- Brings two separate air lines out of the top of a robot's forearm, for the user's gripper.
- Pressure 5.9 bar; 6 mm tubes on push-in fittings with M5 threads and a 10 mm hexagon.
- Datum: seat z 0, x toward the gripper; mm.
- The seat is the floor of a pocket from x −31 to 49 and 46 wide.
- Two M4 threads in it at (±18, 0).
- The tubes come up from inside through two 13.5 mm holes at (5, ±10), with their fittings in those holes.
- The outgoing tubes must leave forward, level with the seat. Their fittings are 15 long and must fit above the pocket's floor.
- Users pull on the tubes by hand. Indoors.
- 600 a year.

Each line has to turn from upward to forward. Two drilled holes that meet do this: one from below at x 5, one from the front face, both 4.2 mm, which is also the drill size for M5. No plugs are needed, since each hole ends inside the block.

The block is 56 × 40 × 14 mm, of 6061-T6. The outlets lie 6 mm above the seat, so the fitting's 10 mm hexagon, 11.5 mm over its corners, can still turn above the pocket's floor. The front face stands at x 28 and leaves 21 mm of pocket for fittings 15 mm long.

The full height is kept only at the front. Behind it the top falls in a long curve to 7 mm. That side view is milled from a block lying on its side; drilling, tapping and anodising follow. The two screws are sunk into 8 mm counterbores, on the middle line between the air passages.

CAD program (build123d, mm):

```python
"""Air block."""

import math
from collections import namedtuple
from build123d import *

LEAD_IN = 0.5
PITCH = {3: 0.5, 4: 0.7, 5: 0.8, 6: 1, 8: 1.25, 12: 1.75}
CLEARANCE = {3: 3.4, 4: 4.5, 5: 5.5, 6: 6.6, 8: 9, 12: 13.5}
AIR_BLOCK = (56, 40, 14)
AIR_PORT_X, AIR_PORT_Y, AIR_PORT_Z, AIR_SCREW_X = 5, 10, 6, (-18, 18)
FRONT = Rot(0, 90, 0)
DOWN = Rot(180, 0, 0)
ON_FACE = (Align.CENTER, Align.CENTER, Align.MIN)


def spread(at, points):
    return [at * Pos(*point) for point in points]


DRILL_POINT, JIG_DRILL_POINT = 140, 118
Facing = namedtuple("Facing", "at length width height", defaults=[4])
Seat = namedtuple("Seat", "at d height fit", defaults=[False])  # from its floor up; a fit has a lead-in
Pocket = namedtuple("Pocket", "at length width radius height")
Spots = namedtuple("Spots", "places d height")
Drilled = namedtuple("Drilled", "places d depth point", defaults=[DRILL_POINT])
Reamed = namedtuple("Reamed", "places d depth point", defaults=[DRILL_POINT])
Tapped = namedtuple("Tapped", "places d depth")


def pilot_hole(hole):
    """Diameter and depth of the drill that goes first."""
    if isinstance(hole, Tapped):
        return round(hole.d - PITCH[hole.d], 1), hole.depth + 2 * PITCH[hole.d]
    if isinstance(hole, Reamed):
        return hole.d - 0.15, hole.depth + (0 if hole.point == JIG_DRILL_POINT else 1)  # the jig reams to the bottom
    return hole.d, hole.depth


def boss(places, d, height, mode=Mode.ADD):
    with Locations(places):
        Cylinder(d / 2, height, align=ON_FACE, mode=mode)


def bore(places, d, height):
    boss(places, d, height, Mode.SUBTRACT)


def turned(profile):
    """A body of revolution from (diameter, z) corners."""
    with BuildPart() as body:
        with BuildSketch(Plane.XZ):
            Polygon(*[(d / 2, z) for d, z in profile], align=None)
        revolve(axis=Axis.Z)
    return body.part


def machine(features):
    """Cuts faces, seats and holes into the part being built."""
    holes = []
    for cut in features:
        if isinstance(cut, Facing):
            with Locations(cut.at):
                Box(cut.length, cut.width, cut.height, align=ON_FACE, mode=Mode.SUBTRACT)
        elif isinstance(cut, Pocket):
            extrude(cut.at * rounded(cut.length, cut.width, cut.radius), cut.height, mode=Mode.SUBTRACT)
        elif isinstance(cut, Spots):
            bore(cut.places, cut.d, cut.height)
        elif isinstance(cut, Seat):
            mouth = [(cut.d, cut.height - LEAD_IN), (cut.d + 2 * LEAD_IN, cut.height)] if cut.fit else [(cut.d, cut.height)]
            add(cut.at * turned([(0, 0), (cut.d, 0), *mouth, (0, cut.height)]), mode=Mode.SUBTRACT)
        else:
            d, depth = pilot_hole(cut)
            point = d / 2 / math.tan(math.radians(getattr(cut, "point", DRILL_POINT) / 2))
            step = [(d, -z) for z in sorted({cut.depth, depth})] if d != cut.d else []
            tool = turned([(0, 1), (cut.d, 1), (cut.d, -cut.depth), *step, (0, -depth - point)])
            holes += [at * tool for at in cut.places]
    if holes:
        add(holes, mode=Mode.SUBTRACT)


def rounded(length, width, radius, centre=(0, 0)):
    with BuildSketch() as outline:
        with Locations(centre):
            RectangleRounded(length, width, radius)
    return outline.sketch


def outline_of(*points, radius=0):
    """A closed outline; a third number on a point is the radius of the arc that leads to it."""
    with BuildSketch() as outline:
        with BuildLine():
            for a, b in zip(points, [*points[1:], points[0]]):
                RadiusArc(a[:2], b[:2], b[2]) if len(b) > 2 else Line(a[:2], b)
        make_face()
        if radius:
            fillet(outline.vertices(), radius)
    return outline.sketch


def slab(outline, y0, y1, taper=0):
    """A side view drawn out from y0 to y1."""
    with BuildPart() as body:
        extrude(Plane.XZ * outline, abs(y1 - y0), taper=taper)
        if y1 > y0:
            mirror(about=Plane.XZ, mode=Mode.REPLACE)
    return Pos(0, y0, 0) * body.part


AIR_INLETS = spread(DOWN, [(AIR_PORT_X, AIR_PORT_Y), (AIR_PORT_X, -AIR_PORT_Y)])
AIR_OUTLETS = [Pos(AIR_BLOCK[0] / 2, y, AIR_PORT_Z) * FRONT for y in (-AIR_PORT_Y, AIR_PORT_Y)]
AIR_SCREWS = [Pos(x, 0, 6) for x in AIR_SCREW_X]
AIR_BLOCK_CUTS = [Spots(AIR_SCREWS, 8, 12), Drilled(AIR_SCREWS, CLEARANCE[4], 7), Drilled(AIR_INLETS, 4.2, AIR_PORT_Z + 2), Tapped(AIR_INLETS, 5, 5),
                  Drilled(AIR_OUTLETS, 4.2, AIR_BLOCK[0] / 2 - AIR_PORT_X + 3), Tapped(AIR_OUTLETS, 5, 5)]


def air_block_outline():
    half, height = AIR_BLOCK[0] / 2, AIR_BLOCK[2]
    return outline_of((-half, 0), (half, 0), (half, height - 2), (half - 2, height, -2), (8, height), (-half, 7, -100))


with BuildPart() as block:
    add(slab(air_block_outline(), -AIR_BLOCK[1] / 2, AIR_BLOCK[1] / 2))
    machine(AIR_BLOCK_CUTS)

result = block.part
```
